An upright wall divides a dispenser's wet deck from its mains compartment and carries the pump. x is from the middle, z from the bench, depth from the wall's front face.

- Base: floor top z 6.5, sides at x ±153. M3 screws enter from below at x ±135, depth 9, and from both sides at depth 18.5, z 84 and 101. The base is earthed, and the screws from below, on toothed washers, must earth the wall too.
- Pump: 5 mm shaft at (-84.5, 116); M4 screws at (-109.5, 123) and (-59.5, 123) run into a motor mount behind. A 70 N hand 124.5 mm ahead gives 8.7 N m.
- Sliding hood: inside x -119 to -54, under z 147; skirts end at z 127.5 left, 138 right. M3 rod screws at x -108 and -65, z 142.5.
- More M3 screws: (-52, 30), (-52, 50), (-135, 47), (-75, 47), (96.5, 84), (105.5, 84).
- Sensors 6.4 x 12 mm look through at (-22, 86.5) and (131, 73.5), each with a screw 16 mm inward.
- Cable grommet: 20 mm, at (-20, 28).
- 500 a year; splashes and ethanol in front.

Two jobs meet here: a splash barrier and a seat for a pump that can pull with 8.7 N m. The wall is laser-cut from 2 mm DC01 steel, bent and powder coated.

Sheet this thin should not take the moment alone. The pump's screws pass through 4.5 mm holes into the motor mount, so the wall is clamped between two stiff parts and the mount carries load on.

A 15 mm foot along the bottom and an ear at each side, all bent backward, hold the wall upright. They carry clinched nuts, because their screws come from outside the housing. The nuts go in before the powder, with their threads plugged, so that the foot's screws meet bare metal and earth the wall.

On the left a tower fills the space inside the hood, with 1 mm free at each side and 0.8 mm on top. Below the skirts it steps out by 2.5 mm, to close the gap that they leave.

The sensor windows are 6.8 x 12.4 mm, 0.2 mm clear all round. They have no seal, so splashes there remain a weak spot. The bend reliefs under the ears would be another: at z 72 to 74 each leaves a hole 2 mm high and about 4 mm wide beside the base. So once the wall and the deck are in, a bead of silicone sealant is run down each side of the wall's front, from the top of the base to the deck. It fills the hole, and the gap of up to 0.3 mm between wall and base above and below it. The silicone is a neutral-cure one, because the acid from the common kind attacks steel.

The part in OpenSCAD (millimetres):

```openscad
// Bulkhead.

$fn = 96;

SHEET = 1.5;  // base and deck
PLATE = 2;    // bulkhead and partition
HALF = 154.5;
FLOOR_Z = 5;
WALL_Y = 3.5;  // bulkhead's face
EAR_X = HALF - SHEET - 0.15;
SIDE_SCREW_Y = 22;
SIDE_SCREW_Z = [84, 101];
FLOOR_SCREWS = [[-135, 12.5], [135, 12.5]];
PARTITION_SCREWS = [[-52, 30], [-52, 50]];
GROMMET_AT = [-20, 28];
CLINCH_D = 4.2;  // seat of an M3 clinch nut or standoff
FLOOR_TOP = FLOOR_Z + SHEET;
GUIDE_X = 101;
GUIDE_Z = 84;
GUIDE_HOLES = [-4.5, 4.5];
AXIS_X = -84.5;
AXIS_Z = 116;
PUMP_SCREWS = [[-25, 7], [25, 7]];
HOOD_X = -86.5;
HOOD_Z = 142.5;
HOOD_W = 67;
ROD_X = [-21.5, 21.5];
SLIDER_H = 9;
RAIL_Z = 67.5;
CARRIER_TAIL = 132;
CARRIER_TOP = 7;
HOME_X = CARRIER_TAIL - 1;
TROUGH_X = -22;
FIN_Z = 19;
SENSOR_SCREW = 16;  // from the fork to its screw
SHIELD_SCREWS = [[-135, 47], [-75, 47]];

TROUGH_SENSOR = [TROUGH_X, RAIL_Z + FIN_Z];
HOME_SENSOR = [HOME_X, RAIL_Z + CARRIER_TOP - 1];

side = HALF - SHEET;
top = 106;
bend = 2 * PLATE;
tower = [HOOD_X - HOOD_W / 2 + 2, HOOD_X + HOOD_W / 2 - 2];
tower_top = HOOD_Z + 3.7;
tower_r = 2;
eps = 0.01;

// A rectangle from x[0] to x[1] and from y[0] to y[1].
module rect(x, y) {
    translate([x[0], y[0]]) square([x[1] - x[0], y[1] - y[0]]);
}

module holes(places, d) {
    for (p = places) translate(p) circle(d = d);
}

// A rectangle from the origin, rounded there to radius r.
module rounded_corner(x, y, r) {
    hull() {
        translate([r, r]) circle(r);
        translate([r, 0]) square([x - r, y]);
        translate([0, r]) square([x, y - r]);
    }
}

// The section of a sheet, t thick and bent to an inside radius of t;
// its outer corner is at the origin, its legs run x and y far.
module bent(x, y, t) {
    difference() {
        rounded_corner(x, y, 2 * t);
        translate([t, t]) rounded_corner(x, y, t);
    }
}

module face() {
    difference() {
        union() {
            rect([-side + 0.3, side - 0.3], [FLOOR_TOP + bend, 72]);
            rect([-EAR_X + bend, EAR_X - bend], [72, top]);
            hull() {
                rect(tower, [top, tower_top - tower_r]);
                for (x = [tower[0] + tower_r, tower[1] - tower_r])
                    translate([x, tower_top - tower_r]) circle(tower_r);
            }
            rect([tower[0] - 2.5, tower[1]], [top, HOOD_Z - 16]);  // this step and the next close the gap under the hood's skirts
            rect([tower[0], tower[1] + 2.5], [top, HOOD_Z - SLIDER_H / 2 - 1]);
        }
        translate([AXIS_X, AXIS_Z]) {
            circle(6);
            holes(PUMP_SCREWS, 4.5);
        }
        holes([for (x = ROD_X) [HOOD_X + x, HOOD_Z]], 3.4);
        holes(PARTITION_SCREWS, 3.4);
        holes(SHIELD_SCREWS, 3.4);
        for (p = [TROUGH_SENSOR, HOME_SENSOR])
            translate(p) square([6.8, 12.4], center = true);
        translate(GROMMET_AT) circle(10);
        holes([TROUGH_SENSOR + [SENSOR_SCREW, 0]], 3.4);
        holes([HOME_SENSOR - [SENSOR_SCREW, 0]], 3);
        holes([for (x = GUIDE_HOLES) [GUIDE_X + x, GUIDE_Z]], CLINCH_D);
    }
}

difference() {
    union() {
        translate([0, WALL_Y + PLATE, 0])
            rotate([90, 0, 0])
                linear_extrude(PLATE) face();

        // ears for the side screws; sealant fills the bend reliefs under them at assembly
        for (m = [0, 1])
            mirror([m, 0, 0])
                translate([EAR_X, WALL_Y, 74])
                    linear_extrude(top - 74)
                        mirror([1, 0])
                            bent(EAR_X - side + 2 * bend, SIDE_SCREW_Y + 7 - WALL_Y, PLATE);

        // foot
        rotate([90, 0, 90])
            linear_extrude(2 * (side - 2), center = true)
                translate([WALL_Y, FLOOR_TOP])
                    bent(15, 2 * bend, PLATE);
    }

    // clinch nuts in the foot and the ears
    translate([0, 0, FLOOR_TOP - eps])
        linear_extrude(PLATE + 2 * eps)
            holes(FLOOR_SCREWS, CLINCH_D);
    for (s = [-1, 1], z = SIDE_SCREW_Z)
        translate([s * (EAR_X - PLATE / 2), SIDE_SCREW_Y, z])
            rotate([0, 90, 0])
                cylinder(d = CLINCH_D, h = PLATE + 2 * eps, center = true);
}
```
